A toy drone's car-shaped nose needs a window over its left headlamp. The lamp should look dark when off and shine white when on.

Datum: x left of centre, y to the tail, z up, in mm.
- Opening, seen from the front (x, z): (13.4, 45.4), (29.4, 45.4), (29.2, 51.6), (22.5, 50.1), with these corners rounded to radii of 0.7, 1, 1 and 8 in turn.
- The shell is 1.15 thick. Its outer face runs in plan through (9, −79.9), (17, −78.4), (24.5, −75.4) and (30, −70.4), and rounds back toward the top.
- A small board with one white LED stands behind, centred on (19.6, −68.4) and turned 28°.
- The window goes in from inside the shell, must sit flush outside and must not be pushed out or in by a finger.
- 100,000 a year.

The pane has to follow a surface that curves two ways, so its outer face is cut from the same surface as the shell. It fills the opening with 0.1 mm of clearance all round and finishes flush.

A flange behind the wall, 1.2 mm thick, reaches 1.6 mm below the opening. It stops the pane from being pulled out and gives the glue a face that can't be seen. Against a push from outside, the glue alone holds. A gap of 0.05 mm is left for the glue. Because the flange is on the inside, the lens goes in from behind, before the shell is closed.

Tinted polycarbonate is clear enough for one LED and dark enough to hide the board when the lamp is off. It also stands knocks on the nose. Injection moulding gives the curved faces directly at this volume.

CAD program (CadQuery, mm):

```python
"""Left headlamp lens."""

import math
import cadquery as cq

STOUT_WALL = 1.2
CANOPY_WALL = 1.15
CANOPY_DRAFT = 1.5
CROWN_START = -84
CROWN_STEP = 8
CREASE_RAMP = 2.4
CROWN = [(44.5, 1.0, 15.5, 0), (49.2, 0.6, 14.5, 0.1), (52.0, 0.4, 13.8, 0.7), (53.5, 0.3, 14.2, 1.2), (54.5, 0.3, 16.2, 1.3), (55.3, 0.3, 20.2, 1.1), (56.0, 0.4, 27, 0.4), (56.7, 0.7, 32, 0),
         (57.2, 1.1, 33, 0), (57.2, 1.3, 33, 0), (56.6, 1.3, 33, 0), (55.3, 1.3, 33, 0), (53.6, 1.3, 33, 0), (51.4, 1.3, 33, 0), (48.6, 1.3, 33, 0), (46.0, 1.2, 33, 0), (47.2, 1.2, 33, 0), (50.5, 1.2, 33, 0)]
FLANK = [((0, -80.4), (0, -75.6), 5, 0), ((9, -79.9), (8, -75.1), 5, 0), ((17, -78.4), (15, -73.4), 5.5, 0), ((24.5, -75.4), (21.4, -69.2), 7, 0), ((30, -70.4), (25.8, -64), 8, 0),
         ((32.2, -62), (27.9, -57.5), 8, 0), ((32.7, -50), (28.6, -48.5), 7, 0), ((32.6, -38), (27.9, -38), 7, 0), ((31.4, -28.5), (25.2, -30.5), 7, 0), ((27.4, -23), (21.2, -24.5), 8, 0.1),
         ((23.2, -18), (17.6, -18), 9.5, 0.7), ((21.7, -9), (16.6, -9.5), 10.5, 1), ((21.6, 2), (16.4, 2), 10.5, 1), ((21.6, 14), (16.1, 14), 9.5, 1), ((21.3, 26), (15.8, 26), 8, 0.6),
         ((20.2, 35), (15.5, 34.5), 7, 0), ((18.6, 42), (14.8, 40.4), 6.5, 0), ((15.6, 45.6), (12.8, 42.8), 5, 0), ((8, 46.6), (7, 43.6), 4.5, 0), ((0, 46.8), (0, 43.8), 4.5, 0)]
ROUND = [(0, 1), (0.06, 0.72), (0.2, 0.46), (0.42, 0.25), (0.7, 0.1), (1, 0), (1.35, -0.1)]
SCALLOP = [(0, 1), (0.08, 0.76), (0.42, 0.62), (0.68, 0.43), (0.77, 0.15), (1, 0), (1.35, -0.1)]
HEADLAMP = [(13.4, 45.4, 0.7), (29.4, 45.4, 1), (29.2, 51.6, 1), (22.5, 50.1, 8)]
LENS_BACK = [(12, -76.8), (17.3, -74.7), (20, -72.6), (24, -68.4), (30, -63.6), (12, -60)]


def lean(height, draft):
    return abs(height) * math.tan(math.radians(draft))


def crown_row(y):
    """The row of CROWN at any y."""
    place = min(max((y - CROWN_START) / CROWN_STEP, 0), len(CROWN) - 1.001)
    k, t = int(place), place % 1
    rows = (CROWN[max(k - 1, 0)], CROWN[k], CROWN[k + 1], CROWN[min(k + 2, len(CROWN) - 1)])
    return [b + t * (c - a + t * (2 * a - 5 * b + 4 * c - d + t * (3 * (b - c) + d - a))) / 2 for a, b, c, d in zip(*rows)]


def crown_height(x, y):
    top, fall, crease, step = crown_row(y)
    return top - fall * (x / 20) ** 2 + step * min(max((abs(x) - crease) / CREASE_RAMP + 1, 0), 1)


def loft_sides(wires, ruled=False):
    """The faces between the wires, without the end caps."""
    return [f for f in cq.Solid.makeLoft(wires, ruled).Faces() if len(f.Edges()) > 2]


def flank(depth):
    """The drafted wall and its rounded edge, all round the canopy, moved in by depth."""
    ribs = []
    for wall, edge, height, scallop in FLANK:
        rib = []
        for plain, hollow in zip(ROUND, SCALLOP):
            inward, down = (a + (b - a) * scallop for a, b in zip(plain, hollow))
            x, y = (w + (e - w) * inward for w, e in zip(wall, edge))
            rib.append(cq.Vector(x, y, crown_height(*edge) - down * height + max(inward - 1, 0) * max(crown_height(x, y) - crown_height(*edge), 0) * 3))
        ribs.append(rib)
    ribs += [[cq.Vector(-p.x, p.y, p.z) for p in rib] for rib in ribs[-2:0:-1]]
    rings = []
    for k, rib in enumerate(ribs):
        along = [(b - p).normalized() + (p - a).normalized() for a, p, b in zip(ribs[k - 1], rib, ribs[(k + 1) % len(ribs)])]
        ups = [cq.Vector(0, 0, 1), *((b - p).normalized() + (p - a).normalized() for a, p, b in zip(rib, rib[1:], rib[2:])), rib[-1] - rib[-2]]
        moved = [p - a.cross(up).normalized() * depth for p, a, up in zip(rib, along, ups)]
        foot = moved[0] + along[0].cross(cq.Vector(0, 0, 1)).normalized() * lean(moved[0].z - 15, CANOPY_DRAFT)
        rings.append([cq.Vector(foot.x, foot.y, 15), *moved, cq.Vector(moved[-1].x, moved[-1].y, 64)])
    steps = [(b[1] - a[1]).Length for a, b in zip(ribs, [*ribs[1:], ribs[0]])]
    start = len(FLANK) - 1
    marks = [sum((steps[start:] + steps[:start])[:k]) for k in range(len(steps) + 1)]
    wires = [
        cq.Wire.assembleEdges([cq.Edge.makeSpline(list(ring[start:] + ring[:start]), periodic=True, parameters=marks)])
        for ring in zip(*rings)
    ]
    faces = [
        cq.Face.makeFromWires(wires[0]),
        *loft_sides(wires[:2], True),
        *loft_sides(wires[1:-1]),
        *loft_sides(wires[-2:], True),
        cq.Face.makeFromWires(wires[-1]),
    ]
    return cq.Workplane(obj=cq.Solid.makeSolid(cq.Shell.makeShell(faces)).fix())


def make_left_headlamp_lens():
    pane = (
        cq.Workplane("XZ", origin=(0, -63, 0))
        .polyline([p[:2] for p in HEADLAMP])
        .close()
        .offset2D(-0.1)
        .extrude(22)
    )
    for x, z, radius in HEADLAMP:
        corner = cq.selectors.NearestToPointSelector((x, -74, z))
        pane = pane.edges("|Y").edges(corner).fillet(radius - 0.1)
    pane = pane.intersect(flank(0))

    # The flange is bonded behind the canopy's wall
    flange = (
        cq.Workplane("XZ", origin=(0, -63, 0))
        .polyline([(13.6, 43.8), (28.6, 43.8), (27.8, 50.4), (22.5, 49.4), (13.6, 46.4)])
        .close()
        .extrude(22)
        .edges("|Y")
        .filter(lambda e: abs(e.Center().x - 22.5) > 1)
        .fillet(0.5)
    )
    side = (
        cq.Workplane("YZ")
        .polyline([(-90, 40), (-67.2, 40), (-67.2, 46.6), (-63.2, 52), (-90, 52)])
        .close()
        .extrude(40)
    )
    back = cq.Workplane("XY", origin=(0, 0, 46)).polyline(LENS_BACK).close().extrude(9)
    return (
        flange.intersect(flank(CANOPY_WALL + 0.05))
        .union(pane)
        .cut(flank(CANOPY_WALL + 0.05 + STOUT_WALL))
        .intersect(side)
        .cut(back)
    )


result = make_left_headlamp_lens()
```
